Each side of a desk lamp's tilt joint is an open cup that needs a cover, to keep fingers off the wiring and the pivot screw. The cup's rim is 35 mm across, with a seat bored 31.5 mm and 2.2 mm deep; castings inside come to 0.2 mm below the seat's floor. The cover must stay on in handling, yet a service engineer has to get it off to reset the screw, without marking the rim. It carries no other load. Two go in every lamp, so 40,000 a year, for indoor use.

A press fit holds the cover without a visible fastener. I turn it from aluminium bar in one chucking, so spigot and rim run true to each other.

The spigot is 31.52 mm over its knurl, 0.02 mm larger than the seat: the ridges grip, and the cover can still be levered out. It is 2 mm long, 0.2 short of the seat's floor, so the flange always closes on the rim. A 0.4 mm chamfer leads it in.

The flange is 35 mm across, flush with the cup, and 1.5 mm thick. A 0.5 mm chamfer on its underside forms a seam where a thin blade can enter. Powder coat covers the outside; the spigot is masked to keep its size.

CAD program (CadQuery, mm):

```python
"""Hub cap."""

import cadquery as cq

EDGE = 0.4                          # broken edges
PLAY = 0.2
HUB_D = 35
CAP_T, CAP_SEAT, CAP_DEPTH = 1.5, 31.5, 2.2
CAP_TIGHT, CAP_SEAM = 0.02, 0.5             # the spigot is knurled; a blade in the seam lifts the cap

cap = (
    cq.Workplane("XY")
    .circle(HUB_D / 2)
    .extrude(CAP_T)
    .faces(">Z").edges().chamfer(EDGE)
    .faces("<Z").edges().chamfer(CAP_SEAM)
)

spigot = (
    cq.Workplane("XY")
    .circle((CAP_SEAT + CAP_TIGHT) / 2)
    .extrude(-(CAP_DEPTH - PLAY))
    .faces("<Z").edges().chamfer(EDGE)
)

result = cap.union(spigot)
```
